- Job: one of two side plates that join a grapple's frame to its tilt pivot and lifting ram. 300 a year.
- Datum: y rearward from the jaw pivots, z up from the top plate's upper face.
- Frame plates to weld to: z 0 to −12 and −194 to −209; both end at y = 120.
- Pivot tube: 56 mm, at y 250, z −160.
- Ram pin: 25 mm, at y 327, z −196. The ram pushes 49 kN, shared by the two lugs; the pivot reacts with up to 35 kN per lug, at the end of tilt.
- Keep clear: a 110 mm cylinder, its axis at z −131, sweeping back to y = 125; its 12 mm pipe at the same height, back to y = 139; a hose fitting 25 mm across at y 154, z 26.
- End of tilt: a bracket plate's underside at z = 99, carrying a rubber buffer 20 mm wide and 10 mm high at y = 130. Up to 11 kN per lug once the rubber has given way.
- Outdoors, mud.

Everything this lug does lies in one plane, so it is a single profile laser cut from 15 mm S355, with no bends. The ram pin presses on it with 24,500 / (25 × 15) = 65 MPa.

The front edge embraces the frame. It sits on the top plate, follows both rear edges at y = 120 and reaches 100 mm forward under the bottom plate, which gives welds at both levels. Between the plates it steps back to y = 146 and clears the pipe by 7 mm. A shallow notch higher up clears the hose fitting.

The pivot hole is 56.4 mm, so the tube slips in for welding, with a ring of about 22 mm round it. The ram pin has 15.5 mm of wall; its hole is reamed in line with the other lug after welding.

The top ends at z = 89, where it meets the buffer. A narrow heel beside it rises to 98, so steel meets steel after 1 mm of squeeze.

The model, in build123d:

```python
"""Tilt lug. Embraces both frame plates, clears the jaw cylinder and the hose fitting, and ends in the ram's lever.

Drawn flat, from the brief's datum: the model's x is the brief's y, its y is the brief's z, and its z runs through the plate's thickness.
"""

import math
from collections import namedtuple
from build123d import *

Z = Vector(0, 0, 1)


def polar(r, angle, centre=(0, 0)):
    return centre[0] + r * math.cos(math.radians(angle)), centre[1] + r * math.sin(math.radians(angle))


def heading(a, b):
    return math.degrees(math.atan2(b[1] - a[1], b[0] - a[0]))


WELD_GAP = 0.4  # a hole that is welded round a tube is this much wider
TOP_T, BOTTOM_T, FRAME_GAP = 12, 15, 182
FLOOR_Z = -TOP_T - FRAME_GAP
UNDER_Z = FLOOR_Z - BOTTOM_T
REAR_Y = 120
Pin = namedtuple("Pin", "d head_d head_h flat thread nut_d nut_h washer_d")
PIN_25 = Pin(25, 38, 7, 15, 25, 38, 10.5, 42)
TILT_AT = (250, -160)
RAM_LEVER_R, RAM_LEVER_ANGLE = 85, -25
RAM_PIN_AT = polar(RAM_LEVER_R, RAM_LEVER_ANGLE, TILT_AT)
LUG_T = 15
LUG_TOP = 89
LUG_TOE_Y, HEEL_GAP = 20, 1  # each lug reaches under the bottom plate; its heel meets the mounting plate once the buffer has given way
TILT_TUBE_D = 56
MOUNT_Z = 99


def rounded(corners):
    """An outline through corners (x, y, radius)."""
    with BuildSketch() as sketch:
        with BuildLine():
            Polyline(*[c[:2] for c in corners], close=True)
        make_face()
        for x, y, radius in corners:
            if radius:
                fillet(sketch.vertices().sort_by_distance((x, y, 0))[0], radius)
    return sketch.sketch


def belt(circles):
    """The outline of a belt round circles (x, y, radius), listed counter-clockwise."""
    ways = [heading(a, b) - math.degrees(math.acos((a[2] - b[2]) / math.dist(a[:2], b[:2]))) for a, b in zip(circles, circles[1:] + circles[:1])]
    with BuildSketch() as sketch:
        with BuildLine():
            for a, b, before, way in zip(circles, circles[1:] + circles[:1], ways[-1:] + ways, ways):
                if a[2]:
                    CenterArc(a[:2], a[2], before, (way - before) % 360)
                Line(polar(a[2], way, a), polar(b[2], way, b))
        make_face()
    return sketch.sketch


def holes(places, d):
    with Locations(*places):
        Hole(d / 2)


y, z = TILT_AT
heel = MOUNT_Z - HEEL_GAP
mouth = [(88, 0, 0), (REAR_Y, 0, 0), (REAR_Y, -72, 10), (146, -96, 20), (146, -170, 20), (REAR_Y, FLOOR_Z + 6, 5), (REAR_Y, UNDER_Z, 0), (LUG_TOE_Y, UNDER_Z, 0)]
toe = [(LUG_TOE_Y, UNDER_Z - 8, 3), (140, UNDER_Z - 32, 80), (y + 12, z - 48, 0), (y, z, 0), (y + 30, z + 36, 0), (192, -52, 60), (140, -8, 20)]
upright = [(140, 4, 5), (132, 14, 5), (132, 40, 5), (140, 50, 5), (140, LUG_TOP, 3), (116, LUG_TOP, 2), (116, heel, 1), (106, heel, 1)]
with BuildPart() as part:
    extrude(rounded(mouth + toe + upright), LUG_T, dir=Z)
    extrude(belt([(y, z, 50), (*RAM_PIN_AT, 28)]), LUG_T, dir=Z)
    holes([TILT_AT], TILT_TUBE_D + WELD_GAP)
    holes([RAM_PIN_AT], PIN_25.d)

result = part.part
```
